The rear end of a 50 mm air cylinder needs a cover that seals at 7 bar and stops the piston. The cylinder's end has an oval recess, 70 by 53 mm and 5.5 mm deep, which also opens to an air duct, so the pressure acts on the whole oval; the piston must stop 4.5 mm inside the joint face. Four tie rods, tapped M4, end just short of that face at 30 mm to either side of the axis and 26.3 mm above and below it. A small signal finger, 5 mm wide, lies between 20 and 32.5 mm from the axis on one side and travels up to 6 mm outward past the joint. Keep within 70 mm of height and 15 mm of length beyond the joint. Bakes reach 200 °C, and 1,000 are made a year.

Pressure on the oval gives 3,107 × 0.7 = 2.2 kN, or 544 N for each M4 screw: 62 MPa on its 8.8 mm². The cap is therefore a plain stiff plate, 8.5 mm thick.

Its outside is all rounded edges and screw bosses and needs no accuracy, so I cast it in A356 in a metal die, with 2° of draft. Only the sealing side and the screw seats are milled. The bosses rise to 11 mm, and counterbores sink the screw heads inside them.

The spigot is 69.9 by 52.9 mm and 4.5 mm long, so its face is also the piston's stop. A groove round it leaves 1.15 mm for a 1.5 mm O-ring, a squeeze of 23%. The ring seals radially, so the joint stays tight even if a screw slackens.

A milled pocket, 5.6 mm wide, reaches 6.5 mm past the joint for the finger and leaves 2 mm of wall behind it.

The model, in CadQuery:

```python
"""Rear cap."""

import cadquery as cq

PLAY = 0.3
RUN = 0.05
LOBE_H = 46
OVAL = (70, 53)
OVAL_L = 4.5
OVAL_SEAL, OVAL_GROOVE_W, OVAL_GROOVE_DEPTH = 2.3, 2, 1.15
TIE_U = 30
CRADLE_R = 3.3
TIES = [(s * TIE_U, t * (LOBE_H / 2 + CRADLE_R)) for s in (1, -1) for t in (1, -1)]
REAR_T, REAR_R, REAR_BOSS, REAR_SEAT = 8.5, 6, 11, 6.5
TRIP_U = -30
TRIP_D = 5
FINGER_L = 10
POCKET_DEPTH = 11


def oval(inset=0, z=0):
    return cq.Workplane("XY", origin=(0, 0, z)).slot2D(
        OVAL[0] - 2 * inset, OVAL[1] - 2 * inset
    )


def finger_pocket():
    width = TRIP_D + 2 * PLAY
    return (
        cq.Workplane("XY", origin=(0, 0, -OVAL_L))
        .center(TRIP_U + FINGER_L / 2, 0)
        .slot2D(FINGER_L + width, width)
        .extrude(POCKET_DEPTH)
    )


def cap_spigot():
    groove = (
        oval(z=-OVAL_SEAL)
        .extrude(OVAL_GROOVE_W / 2, both=True)
        .cut(oval(OVAL_GROOVE_DEPTH, -OVAL_SEAL).extrude(OVAL_GROOVE_W, both=True))
    )
    return oval(RUN).extrude(-OVAL_L).cut(groove)


def rear_casting():
    foot = (
        cq.Sketch()
        .rect(2 * (TIE_U + REAR_R), 2 * (TIES[0][1] + REAR_R))
        .vertices()
        .fillet(REAR_R)
    )
    plate = (
        cq.Workplane("XY")
        .placeSketch(foot)
        .extrude(REAR_T, taper=2)
        .faces(">Z")
        .edges()
        .fillet(1.5)
    )
    boss = cq.Solid.makeCone(REAR_R - 0.4, REAR_R - 0.7, REAR_BOSS - REAR_T + 2)
    bosses = (
        cq.Workplane("XY", origin=(0, 0, REAR_T - 2))
        .pushPoints(TIES)
        .eachpoint(lambda loc: boss.moved(loc), useLocalCoordinates=True)
    )
    return plate.union(bosses).faces(">Z").edges().fillet(1)


result = (
    rear_casting()
    .union(cap_spigot())
    .cut(finger_pocket())
    .copyWorkplane(cq.Workplane("XY", origin=(0, 0, REAR_BOSS)))
    .pushPoints(TIES)
    .cboreHole(2 * 2.25, 2 * 3.75, REAR_BOSS - REAR_SEAT)
)
```
